- Passes drive from a bevel gearbox to a worm jack, so that two lifting points rise together.
- The two facing shaft ends are 541 mm apart, on one line, both 20 mm in diameter.
- A clamping coupling joins each end: bore 20 with a keyway for 6 × 6 keys, 64 long, centred on the gap between the shafts. Leave a gap of a few millimetres at each end.
- Speed 600 rpm. Torque is 6 N·m in normal lifting, and 48 N·m if one jack jams at the motor's peak.
- The jacks should stay in step within 0.1 mm; one shaft turn lifts 1 mm.
- Indoors, dry.
- Two per machine, 240 a year.

Both couplings have a 20 mm bore, so bright C45 bar of that size needs no turning. It is sawn to 533 mm, which leaves a 4 mm gap at each end, and gets two milled keyways.

The keyways are 20 long, 6 wide and 3.5 deep. They start 4 mm from the ends and lie wholly inside the 30 mm that each coupling grips.

The jam case sets the strength. Taking only the 16.5 mm left beneath a keyway as a round bar, 48 N·m gives 54 MPa in shear.

Twist does not matter. At 24 N·m the shaft winds up by 0.6°, which is under 0.002 mm at the jack. A thicker shaft would gain nothing and would need its ends turned down.

The part in build123d (millimetres):

```python
"""Long shaft."""

from build123d import *

JACK_Y = (-365, 510)
SHAFT_D = 20
KEY_W = 6
KEY_L = 20
KEY_DEEP = 3.5
WORM_END = 85
BEVEL_END = 80
SHAFT_GAP = 4
CROSS_Y = JACK_Y[1] - WORM_END - SHAFT_GAP - BEVEL_END
LONG_SHAFT = CROSS_Y - BEVEL_END - JACK_Y[0] - WORM_END - 2 * SHAFT_GAP
UP = (Align.CENTER, Align.CENTER, Align.MIN)
SIDES = (-1, 1)


def barrel(d, z0, z1, mode=Mode.ADD, plane=Plane.XY):
    """A cylinder on the plane's axis, from z0 to z1."""
    with Locations(plane.offset(z0)):
        Cylinder(d / 2, z1 - z0, align=UP, mode=mode)


def keyway(z, mode):
    """A key on a shaft about z, or its seat; it looks along y."""
    with BuildSketch(Plane.ZX.offset(SHAFT_D / 2 - KEY_DEEP)) as sketch, Locations((z, 0)):
        SlotOverall(KEY_L, KEY_W)
    extrude(sketch.sketch, KEY_W, mode=mode)


KEY_AT = 4 + KEY_L / 2  # from a shaft's end
length = LONG_SHAFT

with BuildPart() as shaft:
    barrel(SHAFT_D, -length / 2, length / 2)
    for s in SIDES:
        keyway(s * (length / 2 - KEY_AT), Mode.SUBTRACT)

result = shaft.part
```
